A motor's front bearing has to be held in its flange so that it locates the shaft both ways, against 150 N of thrust. We want about 1 kN of clamp on the outer ring, with no screws showing on the flange's outside.

Take the bearing's rear face as zero. The outer ring is 47 across and solid from 38.4 outward. It stands 0.15 proud of the flange's hub, which is faced out to 77. Inside it, an inner ring of 28.6 and a shaft collar of 27 turn. Four M3 threads in the hub wait at radius 33, at 45° and every 90°.

The screws are driven from the rear with the rotor in place, past its 57.6 diameter. Coil ends come within 4.4 mm of zero outside radius 32, centred at 0° and every 30°. The run is 10,000 a year.

The part is flat and the coils leave little depth, so it is stamped from 3 mm S355 and zinc-plated.

A ring, 55 outside and 41 inside, bears on the outer 3 mm of the bearing's outer ring and stays far from everything that turns. Four ears, 9 wide, reach out to the screws. They point between the coil ends, where a full disc would pass right under them. Countersunk heads lie flush for the same reason, and at radius 33 they stand just outside the rotor, within reach of a long key.

The bearing stands 0.15 proud, so the plate lands on it first and the screws' pull goes into the clamp. Each screw gives about 250 N. At the ear's root that is 250 × 5.5 mm on 9 × 3² / 6 = 13.5 mm³, or about 100 MPa, well inside the steel's 355. R2 fillets ease the corners there.

The part in CadQuery (millimetres):

```python
"""Bearing retainer."""

import math
import cadquery as cq

FRONT_HUB_D = 55
RELIEF_D = 41
RETAINER_T = 3
EAR_W = 9
EAR_ROOT_R = 2
RETAINER_R, RETAINER_ANGLE = 33, 45                 # its screws stand outside the rotor and between the coils
RETAINER_HEAD_D = 6.72
M3_CLEARANCE = 3.4              # ISO 273 medium


def make_bearing_retainer():
    """z = 0 bears on the outer ring; the screws come from +z."""
    diagonal = cq.Workplane("XY").transformed(rotate=(0, 0, RETAINER_ANGLE))
    blank = diagonal.circle(FRONT_HUB_D / 2).extrude(RETAINER_T)
    for angle in (RETAINER_ANGLE, RETAINER_ANGLE + 90):
        ears = cq.Workplane("XY").slot2D(2 * RETAINER_R + EAR_W, EAR_W, angle).extrude(RETAINER_T)
        blank = blank.union(ears)

    # ear roots, where the ears leave the hub circle
    blank = (
        blank.edges("|Z")
        .filter(lambda e: abs(math.hypot(e.Center().x, e.Center().y) - FRONT_HUB_D / 2) < 1e-4)
        .fillet(EAR_ROOT_R)
    )
    return (
        blank
        .faces(">Z").workplane(origin=(0, 0, 0))
        .hole(RELIEF_D)
        .faces(">Z").workplane(origin=(0, 0, 0))
        .polarArray(RETAINER_R, RETAINER_ANGLE, 360, 4)
        .cskHole(M3_CLEARANCE, RETAINER_HEAD_D, 90)
    )


result = make_bearing_retainer()
```
